A horizontal deck in an underwater vehicle's nose carries a camera, two lamps and a chin guard, and locates a thruster pipe. Datum: the pipe's axis on the centreline; x aft, y to the side.

- Frame plates at y = ±90: M6 screw holes at x = -100 and 90, 5 mm dowels at x = 70.
- Pipe: 150 mm outside. It must slide out upward, and sit on the centreline once an M6 screw through the port plate at x = 0 draws it to port. Thrust 150 N. A collar 284 mm higher holds it in the same way, and so keeps it upright.
- Camera at x = -149: an 84 mm neck passes up, with a flange below that has three M4 holes on a 101 mm circle, one straight aft.
- Lamps on top, with M6 threads in their feet: (-153, ±78).
- Chin guard, M6 screws from below: (-69, ±68), (103, ±34).
- The fairing's inside is at x = -225 on the centreline and -183 at the plates.
- Sea water. 12 a year.

Everything here meets in one plane, so a flat plate does it: 12 mm of 6061-T6, cut by laser, with its holes made in a jig, then hard anodised with the tapped and reamed holes plugged: a 0.05 mm coat would narrow the dowel holes by as much, and the screws need bare threads to bond the plate to the frame's anodes. 12 mm leaves 3 mm of metal on each side of the M6 threads in its edges.

The plate fills the 180 mm between the frame plates and narrows at the front to a 70 mm wide tip, which keeps it clear of the fairing. Reamed 5 mm holes in both edges fix it fore and aft and in height before the screws go in. It can still turn about the two dowels, which lie on one line; the front screws, with 0.3 mm of play 170 mm away, hold that to 0.1°.

The pipe's hole is 151 mm, so the pipe slides. Its centre lies 0.5 mm to starboard: when the screw draws the pipe against the port side, the pipe stands on the centreline. A cross hole from the port edge lets that screw through.

The camera's neck has 0.3 mm of air all round. Camera and chin guard screw into threads from below; the lamps' screws pass through plain holes.

The part in CadQuery (millimetres):

```python
"""Sensor deck, with its underside at z = 0. x runs aft from a point 385 mm ahead of the pipe's axis, y to starboard."""

import cadquery as cq

SIDES = (-1, 1)  # port, starboard
PITCH = {2: 0.4, 3: 0.5, 4: 0.7, 5: 0.8, 6: 1, 8: 1.25, 10: 1.5, 12: 1.75, 16: 2}
TAP_DRILL = {2: 1.6, 3: 2.5, 4: 3.3, 5: 4.2, 6: 5, 8: 6.8, 10: 8.5, 12: 10.2, 16: 14}
CLEARANCE = {2: 2.4, 3: 3.4, 4: 4.5, 5: 5.5, 6: 6.6, 8: 9, 10: 11, 12: 13.5}
DRILL_POINT = 0.3  # 118 degrees, times the diameter
LAMP_Y = 78
LAMP_FOOT_X = 232
DECK_T = 12
DECK_X = (176, 215, 500)
TUNNEL_X = 385
TUNNEL_D = 150
TUNNEL_PLAY = 0.5
DECK_EDGE_X = (285, 475)
DECK_DOWEL_X = 455
CHIN_SCREWS = [(x, side * y) for x, y in ((316, 68), (488, 34)) for side in SIDES]
CAMERA_X = 236
CAN_BORE_R = 42
CAN_SCREW_R = 50.5
FRAME_HALF = 90
FRAME_DOWEL_D = 5


def edge_holes(x, wall):
    """Blind holes in both side edges; wall lists (radius, depth) from the mouth to the drill's point."""
    return (
        cq.Workplane("XY", origin=(x, -FRAME_HALF, DECK_T / 2))
        .polyline([(0, -0.5), (wall[0][0], -0.5), *wall])
        .close()
        .revolve(360, (0, 0, 0), (0, 1, 0))
        .mirror("XZ", union=True)
    )


def edge_taps(x):
    r, thread = TAP_DRILL[6] / 2, 13
    depth = thread + 2.5 * PITCH[6]
    return edge_holes(x, [(3, thread), (r, thread), (r, depth), (0, depth + DRILL_POINT * 2 * r)])


def dowel_holes(x):
    """In both ends of a piece that lies between the frame plates."""
    d, depth = FRAME_DOWEL_D - 0.2, 12
    return edge_holes(x, [(FRAME_DOWEL_D / 2, depth), (d / 2, depth), (0, depth + DRILL_POINT * d)])


tip, corner, end = DECK_X

piece = (
    cq.Workplane("XY")
    .polyline([(tip, -35), (corner, -FRAME_HALF), (end, -FRAME_HALF), (end, FRAME_HALF), (corner, FRAME_HALF), (tip, 35)])
    .close()
    .extrude(DECK_T)
    .edges("|Z")
    .fillet(10)
)

# camera can and tunnel
piece = (
    piece.faces(">Z").workplane(origin=(CAMERA_X, 0, DECK_T))
    .hole(2 * (CAN_BORE_R + 0.3))
    .faces(">Z").workplane(origin=(TUNNEL_X, TUNNEL_PLAY, DECK_T))
    .hole(TUNNEL_D + 2 * TUNNEL_PLAY)
)

# lamp, chin and can screws
piece = (
    piece.faces(">Z").workplane(origin=(0, 0, DECK_T))
    .pushPoints([(LAMP_FOOT_X, side * LAMP_Y) for side in SIDES])
    .hole(CLEARANCE[6])
    .faces(">Z").workplane(origin=(0, 0, DECK_T))
    .pushPoints(CHIN_SCREWS)
    .hole(6)
    .faces(">Z").workplane(origin=(CAMERA_X, 0, DECK_T))
    .polarArray(CAN_SCREW_R, 0, 360, 3)
    .hole(4)
)

# side edges
for x in DECK_EDGE_X:
    piece = piece.cut(edge_taps(x))
piece = piece.cut(dowel_holes(DECK_DOWEL_X))

# tunnel screw, from the port edge into the tunnel
tunnel_screw = (
    cq.Workplane("XZ", origin=(TUNNEL_X, -FRAME_HALF, DECK_T / 2))
    .circle(CLEARANCE[6] / 2)
    .extrude(-(FRAME_HALF - TUNNEL_D / 2 + 1))
)

result = piece.cut(tunnel_screw)
```
